Midway across a hoist, a pillow block steadies a long 25 mm drive shaft beneath the 4 mm web of a steel channel. Its foot, 84 × 38 mm with two M10 threads 56 mm apart and 15 mm deep, lies 54.5 mm below the web, and M10 × 70 bolts come down through the web to hold it. The gap at each bolt has to be filled so that the bolts can be tightened hard; the shaft itself loads the bearing with only about 70 N. The place is damp and acid, and we use 40 pieces a year.

Bolt tension is the real load here, since the shaft's 70 N hardly counts. A thick tube round each bolt takes it in straight compression.

I saw the packers from 22 × 5 mm S235 tube, 54.5 mm long. The section is 267 mm², so 20 kN of bolt tension gives 75 MPa. The 12 mm bore passes an M10 bolt without drilling. At 28 mm from the bearing's middle, the tube reaches 39 mm out, inside the 42 mm half-length of the foot.

With 4 mm of web and 54.5 mm of packer, an M10 × 70 bolt enters the foot by 11.5 mm and does not bottom in the 15 mm thread.

Two separate tubes need only a saw cut each, where one block would need two drilled holes. Zinc plating covers the outside and the ends, but hardly reaches the middle of the 12 mm bore, 27 mm in from either end. Once bolted up, the bore is closed by the bolt's head and web above and the foot below, and the 5 mm wall can spare a little rust.

The part in build123d (millimetres):

```python
"""Bearing packer."""

import math
from types import SimpleNamespace as Sizes
from build123d import *

EZ = Vector(0, 0, 1)


def round_tube(d, wall):
    return {"type": "tube", "d": d, "wall": wall}


RAIL_TOP = 1780
CARRIAGE_TOP = 1955
WHEEL_D = 160
AXLE_Z = RAIL_TOP + WHEEL_D / 2
PILLOW = Sizes(height=36.5, length=84, width=38, bolts=56, tapped=15, ring=34, ring_ends=(-14.3, 19.8), set_screw=15.5)  # UCPA205
CROSS_T = 4
PACKER_TUBE, PACKER_L = round_tube(22, 5), CARRIAGE_TOP - CROSS_T - AXLE_Z - PILLOW.height


def section(stock):
    """The cross-section of a stock bar or tube."""
    s = Sizes(**stock)
    with BuildSketch() as shape:
        if s.type == "box":
            RectangleRounded(s.w, s.h, s.r)
            RectangleRounded(s.w - 2 * s.wall, s.h - 2 * s.wall, s.r - s.wall, mode=Mode.SUBTRACT)
        elif s.type == "tube":
            Circle(s.d / 2)
            Circle(s.d / 2 - s.wall, mode=Mode.SUBTRACT)
        elif s.type == "round":
            Circle(s.d / 2)
        elif s.type == "rect":
            Rectangle(s.w, s.h)
        elif s.type == "channel":
            Rectangle(s.w, s.h, align=(Align.CENTER, Align.MIN))
            with Locations((0, s.wall)):
                Rectangle(s.w - 2 * s.wall, s.h, align=(Align.CENTER, Align.MIN), mode=Mode.SUBTRACT)
        elif s.type == "angle":
            Polygon((0, 0), (s.w, 0), (s.w, s.wall), (s.wall, s.wall), (s.wall, s.h), (0, s.h), align=None)
        else:
            Polygon(*s.outline, align=None)
    return shape.sketch


stock = PACKER_TUBE
length = PACKER_L
start = 0
end = 0

over = 2 * stock.get("w", 0)
with BuildPart() as bar:
    extrude(Pos(0, 0, -over * bool(start)) * section(stock), length + over * (bool(start) + bool(end)), dir=EZ)
    for z, mitre, keep in ((0, start, Keep.TOP), (length, end, Keep.BOTTOM)):
        if mitre:
            split(bisect_by=Plane((0, 0, z), z_dir=(-math.tan(math.radians(mitre)), 0, 1)), keep=keep)

result = bar.part
```
